The disc closes a pressure relief valve on an oil-filled tank and must snap open at 69 kPa, rising 45 mm and at most 64 mm. Take its sealing face as zero height. A rubber bead touches it at 90 mm radius; a rubber lip of 117 mm radius, 5.5 mm lower, must seal on it with 1 mm of interference until it has lifted some millimetres. The lip's support is 113 mm in radius, and a clamp ring lies 1.5 mm below the face. Six guide studs, 12.7 mm thick, stand on 131 mm radius. Above, a spring 118 mm outside and 98 mm inside ends at -1 mm, and a seat ring for a larger spring rests at +2 mm and needs centring. Together they press with 1.65 to 4.1 kN. A loose 12.7 mm indicator pin stands on the centre at +8 mm. We need 3,000 a year, proof against oil and weather.

Quick opening calls for a light disc, and weather for stainless steel, so it is pressed from 2 mm 304 sheet in two draws.

The flat at 90 mm radius meets the bead. A skirt of 116 mm inside radius meets the lip, so once the bead leaks, pressure acts on (116/90)² = 1.66 times the area. The skirt ends in a flare, 30° below the horizontal, which bends the lip down on closing and does not fold it under. The flare is trimmed to 124 mm radius and runs 0.65 mm clear of the studs.

A 3 mm step centres the seat ring and forms the recess for the smaller spring. Inside that spring, a 9 mm dome brings the centre up to the pin. A 2.5 mm hole at 104 mm radius vents the space between bead and lip, so that it does not stay under pressure after closing.

The model, in build123d:

```python
"""Valve disc. Zero height here is the middle of the flat's sheet, 1 mm above the sealing face."""

from math import radians, tan
from build123d import *

DRAFT = 2
RING_SCREW_R = 104
DISC_T = 2
DISC_R = 124
SKIRT_R = 116
SKIRT_H = 13
FLARE = 8
FLARE_ANGLE = 30
DOME_R, DOME_TOP_R, DOME_H, VENT_D = 42, 14, 9, 2.5
STEP_RI, STEP_RO, STEP_H = 63, 68, 3  # the step down into the smaller spring's recess


def lean(height, angle=DRAFT):
    return height * tan(radians(angle))


DISC_FORM = ([(0, DOME_H - STEP_H), (DOME_TOP_R, DOME_H - STEP_H), (DOME_R, -STEP_H), (STEP_RI, -STEP_H), (STEP_RO, 0), (SKIRT_R + DISC_T / 2, 0),
              (SKIRT_R + DISC_T / 2, -DISC_T / 2 - SKIRT_H), (SKIRT_R + DISC_T / 2 + FLARE, -DISC_T / 2 - SKIRT_H - lean(FLARE, FLARE_ANGLE))], DISC_T, 5)


def pressing(line, thickness, radius):
    with BuildPart() as body:
        with BuildSketch(Plane.XZ):
            with BuildLine():
                FilletPolyline(*line, radius=radius)
            trace(line_width=thickness)
        revolve(axis=Axis.Z)
    return body.part


with BuildPart() as disc:
    add(pressing(*DISC_FORM))
    Cylinder(DISC_R, DISC_R, mode=Mode.INTERSECT)  # trimmed to run between the studs
    with Locations((RING_SCREW_R, 0)):  # vents the chamber between bead and lip
        Hole(VENT_D / 2)

result = disc.part
```
